- Fixed half of a clamp that grips a 25 µm wire above a bonding tool. It also guides the wire into and out of the grip.
- Datum: on the vertical wire line, at the jewels' mid-height. x points to the moving jaw, y to the rear, z up.
- Jewel to carry: 2.5 mm diameter, 1 mm thick, gripping face at x = 0.
- Moving jaw: z from -1.5 to 1.5, starting at x = 1; it opens 1.2 mm away.
- Above: a soft tube, 1.1 mm outside, ends on the wire line at z = 2.
- Below: a glass nozzle, 1 mm outside and 4.5 mm long, has its top at z = -2.
- Carrier arm: x from -14.5 to -5.5, front face at y = 18. A slot from z = -1.6 to 3 runs back to y = 31. Two M3 set screws push up at x = -10, y = 21 and 26.
- Grip: 1.5 N sideways.
- It rides on a head that must land softly, so weight counts.
- 120 a year.

The jaw does three jobs on one line: it backs the jewel, holds the tube above it and the nozzle below. Making them one piece keeps them aligned. Low weight points to 6061, milled and nickel plated.

A 4.5 mm thick, 8 mm wide tang fits the arm's 4.6 mm slot, where the set screws press it against the roof. It ends 2 mm short of the slot's end, clear of the round corners that a cutter leaves there.

From there the jaw tapers to the wire line. Two 1 mm lips reach over and under the jewels, 4 mm apart, which leaves 0.5 mm above and below the moving jaw.

One 1.05 mm drilling passes through both lips. It squeezes the 1.1 mm soft tube and leaves 0.05 mm for glue round the 1 mm nozzle.

Stress is negligible: 1.5 N x 18 mm / 48 mm³ = 0.6 MPa at the arm.

CAD program (FreeCAD, mm):

```python
"""Fixed jaw. Its lips reach over and under the jewels: one eye holds the soft tube, the other the nozzle, in line with the bonding tool.
The brief's datum lies at x = 0, y = -101, z = 9.5 here; the axes point the same way."""

import FreeCAD as App
import Part
from FreeCAD import Vector

TOOL_Y = -128
HEAD_Y = -27
WEDGE_Y = TOOL_Y - HEAD_Y
CLAMP_SIDES = (-14.5, -5.5)
CLAMP_FRONT = -83
CLAMP_X = sum(CLAMP_SIDES) / 2
JAW_Z = (8, 11)
JAW_FRONT = WEDGE_Y - 2.5
JAW_TIP_X = 3
TANG_END = -72
GUIDE_LIP_Z = (11.5, 12.5)
JEWEL_T = 1
JAW_EYE_D = 1.05
NOZZLE_LIP_Z = (6.5, 7.5)


def about(middle, size):
    return (middle - size / 2, middle + size / 2)


def block(x, y, z):
    """A box between the limits x, y and z."""
    return Part.makeBox(x[1] - x[0], y[1] - y[0], z[1] - z[0], Vector(x[0], y[0], z[0]))


def prism(span, corners):
    """An outline through corners (x, y), or (x, y, radius) where they are rounded, drawn out over span along Z."""
    points = [Vector(c[0], c[1], span[0]) for c in corners]
    face = Part.Face(Part.makePolygon(points + points[:1]))
    solid = face.extrude(Vector(0, 0, span[1] - span[0]))
    middle = sum(span) / 2
    for radius in sorted({c[2] for c in corners if len(c) == 3}, reverse=True):
        places = [Vector(c[0], c[1], middle) for c in corners if len(c) == 3 and c[2] == radius]
        edges = [e for e in solid.Edges if any((e.CenterOfMass - p).Length < 1e-4 for p in places)]
        solid = solid.makeFillet(radius, edges)
    return solid


(left, right), lip, root, (low, high) = about(CLAMP_X, 8), 1.3, CLAMP_FRONT - 1.5, (NOZZLE_LIP_Z[0], GUIDE_LIP_Z[1])
jaw = prism((low, high), [(left, TANG_END), (left, root, 4), (-JAW_TIP_X, JAW_FRONT, 1), (lip, JAW_FRONT, 1), (lip, WEDGE_Y + 2, 4), (right, root, 4), (right, TANG_END)])
jaw = jaw.cut(block((left, lip), (WEDGE_Y + 2.5, TANG_END), (low, JAW_Z[0])))
jaw = jaw.cut(block((-JEWEL_T, lip), (JAW_FRONT, root), (NOZZLE_LIP_Z[1], GUIDE_LIP_Z[0])))
jaw = jaw.cut(Part.makeCylinder(JAW_EYE_D / 2, high - low, Vector(0, WEDGE_Y, low)))

result = jaw.removeSplitter()
Part.show(result)
```
